A push rod between a servo and a robot's tail has a rubber buffer in its middle as a spring. Rubber bonded to steel must not be pulled, so a housing is needed that takes over when the rod is in tension.

The buffer is 25 in diameter and 30 long, with an M6 thread in each end. From its servo-side end as datum, that rod's M6 stud enters at 0. At 30 lies a steel washer of 25 × 1.5, fixed to the tail-side rod. A standard bore circlip, 26 × 1.2, is available to hold the washer back; its groove is 27.2 × 1.3. The servo can pull or push with 710 N. The link is exposed to rain. One per robot, 60 a year.

In tension the force should go from the washer to the circlip, into a wall and back to the other stud, past the rubber. A turned cup does this in one piece, of 6061 anodised black.

Its bore is 26, which suits the circlip and guides the buffer with half a millimetre all round. That gap also limits the spring. Rubber keeps its volume, so under a push it fills the bore once it is 1 − (25 / 26)² = 7.5% shorter. This is some 2 mm, reached at about 130 N with rubber of 55 Shore. From there up to 710 N the link is nearly rigid. The wall then bears at most 710 / (π × 13²) = 1.34 MPa from inside, which pulls it round its girth with 1.34 × 13 / 1.5 = 12 MPa, and 6061 carries that easily. The groove begins at 31.5, right behind the washer, so only the circlip's 0.1 of play in its groove is felt when the load reverses. A land of 1.7 stays beyond the groove. Sheared over its root it bears 710 / (π × 27.2 × 1.7) = 4.9 MPa.

The outside is 29. That leaves a 1.5 wall, and 0.9 under the groove, which is the weakest ring: 710 / (π × 28.1 × 0.9) = 9 MPa.

The floor is 2 thick with a 6.6 hole. The stud passes through it into the buffer, and the floor is clamped between the buffer's steel end and a nut outside.

The model, in build123d:

```python
"""Link cup. The buffer in it is only ever pressed: when the link pulls, washer, circlip and cup take the load."""

from build123d import *

CLEAR = {2.5: 2.9, 3: 3.4, 4: 4.5, 5: 5.5, 6: 6.6}
BUFFER_L = 30


def chamfered(profile):
    """(diameter, z) points of a turned profile, from corners that may name a chamfer as their third size."""
    points = []
    for before, here, after in zip(profile[-1:] + profile, profile, profile[1:] + profile[:1]):
        for other in (before, after) if len(here) > 2 else (None,):
            step = Vector(other[0] / 2 - here[0] / 2, other[1] - here[1]).normalized() * here[2] if other else Vector()
            points.append((round(here[0] + 2 * step.X, 4), round(here[1] + step.Y, 4)))
    return points


def half_section(profile):
    return Face(Wire.make_polygon([(d / 2, 0, z) for d, z in chamfered(profile)]))


def posts(points, diameter, low, high, mode=Mode.ADD, plane=Plane.XY):
    """Cylinders between two heights."""
    add([Solid.make_cylinder(diameter / 2, abs(high - low), Plane(plane.from_local_coords((x, y, min(low, high))), plane.x_dir, plane.z_dir)) for x, y in points], mode=mode)


def holes(points, diameter, low, high, plane=Plane.XY):
    posts(points, diameter, low, high, Mode.SUBTRACT, plane)


CUP_FLOOR, CUP_INSIDE, CUP_OUTSIDE, CUP_WASHER = 2, 26, 29, 1.5
CUP_CLIP_Z, CUP_GROOVE = BUFFER_L + CUP_WASHER, (27.2, 1.3)  # DIN 472 26 x 1.2
CUP_MOUTH = CUP_CLIP_Z + CUP_GROOVE[1] + 1.7
LINK_CUP = [(CLEAR[6], -CUP_FLOOR), (CUP_OUTSIDE, -CUP_FLOOR, 0.4), (CUP_OUTSIDE, CUP_MOUTH), (CUP_INSIDE, CUP_MOUTH, 0.4), (CUP_INSIDE, 0), (CLEAR[6], 0)]

with BuildPart() as cup:
    revolve(half_section(LINK_CUP), Axis.Z)
    holes([(0, 0)], CUP_GROOVE[0], CUP_CLIP_Z, CUP_CLIP_Z + CUP_GROOVE[1])

result = cup.part
```
